A press robot's cabinet needs a corner upright between its base and a crossbar under the deck. It carries the edges of the sheet covers and helps to steady a 14 kg electrical panel. Datum: the middle of its foot.

- Base: steel plate, its edge 19.5 mm outboard of the datum. The deck's underside is 671.5 mm above it.
- Crossbar: 40 mm square steel tube, butting on the inboard side 20 mm from the datum, centred 651.5 mm up.
- Side cover: lies on a plane 20 mm outboard. M5 screws sit 11 mm behind the datum, at 25, 146, 267, 388, 509 and 630 mm up.
- Latch plate: two M5 on the same plane, 8 mm ahead, at 592 and 610 mm.
- Rear cover's flange: lies on a plane 20 mm behind, starts 6 mm above the base and reaches 20.5 mm inboard. M5 screws sit 10.5 mm inboard, at 83, 333 and 573 mm.
- All screws go in from outside, with no access behind.
- Indoors, oil mist; 200 a year.

Eleven M5 screws enter from outside and nobody can hold a nut behind them, so the wall itself has to take the threads. Both cover planes and the crossbar lie 20 mm from the datum, which a 40 mm square tube gives without any brackets.

I take S235 tube with a 5 mm wall, sawn to 671.5 mm. Five millimetres is six turns of M5; a 3 mm wall would leave fewer than four. The outside corners are drawn with a 6 mm radius, but common cold-formed tube of this wall has 8 to 12 mm. At 12 mm each face is flat only to 8 mm from its middle, and the outermost screws, centred at 11 mm, would stand on the round. So the tube must be ordered with corners of 8 mm at most, hot-finished if need be, and gauged before it is sawn. Each face is then flat to at least 12 mm. The outermost holes end at 13.5 mm, where the face has dropped by no more than 0.14 mm, which does no harm.

The holes are drilled and tapped in a jig through one wall only. The post is then welded to base and crossbar, which are steel too, and painted with them, with the threads masked. At the foot the weld runs along three sides only: the plate ends 0.5 mm short of the outboard face, and a bead there would hold the side cover off. The bead at the back stays under 6 mm high, below the rear cover's flange. At the crossbar the beads on top and at the back are ground flush, since the deck and that flange lie over them.

The model, in CadQuery:

```python
"""Near post."""

import cadquery as cq


def grid(us, vs):
    return [(u, v) for u in us for v in vs]


def pair(half, middle=0):
    return (middle - half, middle + half)


def row(first, step, count):
    return [first + step * k for k in range(count)]


def shifted(points, du=0, dv=0):
    return [(u + du, v + dv) for u, v in points]


SEAM_X = 202
HALF_W = 220
DECK_Z = 700
SKIN = 1.5
INNER_W = HALF_W - SKIN
UNDER_DECK = DECK_Z - SKIN
FOOT_T = 12
BASE_T = 15
BASE_Z = FOOT_T + BASE_T
POST, POST_WALL, POST_R = 40, 5, 6
POST_X, POST_Y = SEAM_X - POST / 2, INNER_W - POST / 2
SEAM_SCREWS = grid([193], row(52, 121, 6))
LATCH_X = 174
LATCH_Z = 628
LATCH_SCREWS = grid([LATCH_X], pair(9, LATCH_Z))
FLANGE_Y, FLANGE_Z = 188, (110, 360, 600)


def box_tube(w, h, wall, r, length):
    outer = cq.Workplane("XY").rect(w, h).extrude(length).edges("|Z").fillet(r)
    inner = (
        cq.Workplane("XY")
        .rect(w - 2 * wall, h - 2 * wall)
        .extrude(length)
        .edges("|Z")
        .fillet(r - wall)
    )
    return outer.cut(inner)


side = -1

outside = SEAM_SCREWS + (LATCH_SCREWS if side < 0 else [])

result = (
    box_tube(POST, POST, POST_WALL, POST_R, UNDER_DECK - BASE_Z)
    .copyWorkplane(cq.Workplane("XZ", origin=(0, side * POST / 2, 0)))
    .pushPoints(shifted(outside, -POST_X, -BASE_Z))
    .circle(5 / 2)
    .cutBlind(side * POST_WALL)
    .copyWorkplane(cq.Workplane("YZ", origin=(POST / 2, 0, 0)))
    .pushPoints(shifted(grid([side * FLANGE_Y], FLANGE_Z), -side * POST_Y, -BASE_Z))
    .circle(5 / 2)
    .cutBlind(-POST_WALL)
)
```
